Behind the motor of a robot joint, one part holds the brake, the rotor's rear bearing and the encoder readers. Datum: the housing's rear face, z forward, angles from the cable side.

- Housing: Ø82 bore, four M3 threads on Ø88 from 63°, and a 14 mm wide cable slot at 0°.
- Bearing 30 x 42 x 7 from z -5 to 2, pushed rearward by a wave spring that is 2 mm high in place and 35 mm inside. Two more bearings already fix the rotor's axis.
- Brake: Ø76, rear face at z 6, four M3 threads on Ø66 from 0°, 1.2 Nm.
- Behind: four M3 studs, 6 mm long, on Ø53 from 33°; two M2.5 screws 29 mm from the axis at 180°, 13 mm apart, reaching 5 mm in.
- The cover is Ø95 inside, but drawn out toward the cable side from 54° on either side of it, with four bosses of 4 mm radius on Ø91 from 45°, and fillets of 6.5 mm radius between bosses and wall.
- 600 a year.

The rotor already runs in two bearings, so a third that is forced off their line would only load them. I therefore give the spigot 0.1 mm of play in the housing and 3.4 mm holes for its M3 screws. The bearing centres the shield, and only then are the screws tightened.

It is an 11 mm disc of 6061-T6: 6 mm of spigot inside the housing and a 5 mm flange behind the seam. The spigot and the Ø42 bearing seat are turned. The seat runs 2 mm past the bearing to house the wave spring, which rests on a lip with a 35 mm bore.

The brake's screws come from behind, in counterbores 4 mm deep, so their heads stay below the face that carries the other parts. The studs' tap drills go in 8 mm and stay blind.

Milling then cuts a 16 mm wide notch over the cable slot and four notches of 13 mm radius, which pass the cover's bosses with 0.5 mm to spare. With a radius of 10 mm, six of the eight corners that the round notches leave on the rim would run 0.04 mm into the fillets beside the bosses. At 13 mm the corners lie just past the fillets, and all eight keep at least the 0.1 mm that the rim has to the cover's wall.

The model, in CadQuery:

```python
"""Large end shield. The housing's rear face, the brief's datum, lies at z = -51 here."""

from math import cos, hypot, radians, sin
import cadquery as cq

THREAD = {
    2.5: dict(pitch=0.45, core=2.05),
    3: dict(pitch=0.5, core=2.5, free=3.4, bore=6),
}
LEAD_IN = 0.5
cover_pcd = 91
bore_d = 82
brake_pcd = 66
bearing = (30, 42, 7)
spring = (35, 41.6, 0.5, 2, 4)
encoder_d = 44
cavity_d = 95
shield_pcd = 88
slot_w = 14
REAR = -51  # seam of housing and cover
SHIELD_FRONT, SHIELD_BACK, SHIELD_START, SHIELD_PLAY = -45, -56, 63, 0.1
READER_T = 4
READER_Y = 6.5
SPACER_L = 7
READER_SCREW = 20
STANDOFF_PCD = 53
STANDOFF_START = 33
STUD = 6
COVER_START = 45
LOBE_R = 4
NOTCH_R = 13  # so wide that the corners on the rim clear the fillets beside the cover's bosses
bearing_z = SHIELD_BACK + bearing[2]
reader_x = -(encoder_d / 2 + 7)
READER_GRIP = READER_SCREW - SPACER_L - 2 * READER_T


def polar(r, angle):
    return r * cos(radians(angle)), r * sin(radians(angle))


def bolt_circle(pcd, count, start=0):
    return [polar(pcd / 2, start + k * 360 / count) for k in range(count)]


def broken(points):
    """The points of a turned profile; a third number is a chamfer at that corner."""
    out = []
    for k, (r, z, *size) in enumerate(points):
        for other in (points[k - 1], points[(k + 1) % len(points)]) if size else ():
            share = size[0] / hypot(other[0] - r, other[1] - z)
            out.append((r + (other[0] - r) * share, z + (other[1] - z) * share))
        if not size:
            out.append((r, z))
    return out


def bore(body, points, d, depth):
    return body.copyWorkplane(back).pushPoints(points).circle(d / 2).cutBlind(depth)


def tap_depths(m, grip):
    """Depth of thread and of tap drill for a screw that goes in by grip."""
    thread = round(2 * (grip + 2 * THREAD[m]["pitch"]) + 0.49) / 2
    return thread, thread + round(4 * THREAD[m]["pitch"] + 0.49) / 2


def tapped(body, points, m, grip):
    thread, drill = tap_depths(m, grip)
    body = bore(body, points, m, thread)
    return bore(body, points, THREAD[m]["core"], drill)


def counterbored(body, points, m, depth, through):
    body = bore(body, points, THREAD[m]["bore"], depth)
    return bore(body, points, THREAD[m]["free"], through)


def shield_profile():
    outer, spigot, seat, lip = cavity_d / 2 - 0.1, (bore_d - SHIELD_PLAY) / 2, bearing[1] / 2, spring[0] / 2
    spring_z = bearing_z + spring[3]
    return [
        (seat, SHIELD_BACK, LEAD_IN),
        (outer, SHIELD_BACK, LEAD_IN),
        (outer, REAR),
        (spigot, REAR),
        (spigot, SHIELD_FRONT, LEAD_IN),
        (lip, SHIELD_FRONT),
        (lip, spring_z),
        (seat, spring_z),
    ]


def notches():
    """Centres of the round notches that clear the cover's screw bosses."""
    return bolt_circle(cover_pcd + 2 * (NOTCH_R - LOBE_R - 0.5), 4, COVER_START)


thick = SHIELD_FRONT - SHIELD_BACK
back = cq.Workplane("XY", origin=(0, 0, SHIELD_BACK))

shield = cq.Workplane("XZ").polyline(broken(shield_profile())).close().revolve(360, (0, 0, 0), (0, 1, 0))

# Room for the cables and for the cover's screw bosses.
cable_slot = (
    cq.Workplane("XY", origin=(bore_d / 2 + 0.5 + 30 / 2, 0, SHIELD_BACK))
    .rect(30, slot_w + 2)
    .extrude(thick)
    .edges("|Z")
    .fillet(3.5)
)
shield = shield.cut(cable_slot)
shield = bore(shield, notches(), 2 * NOTCH_R, thick)

shield = bore(shield, bolt_circle(shield_pcd, 4, SHIELD_START), THREAD[3]["free"], thick)
shield = counterbored(shield, bolt_circle(brake_pcd, 4), 3, 4, thick)
shield = tapped(shield, bolt_circle(STANDOFF_PCD, 4, STANDOFF_START), 3, STUD)
shield = tapped(shield, [(reader_x, y) for y in (-READER_Y, READER_Y)], 2.5, READER_GRIP)

result = shield
```
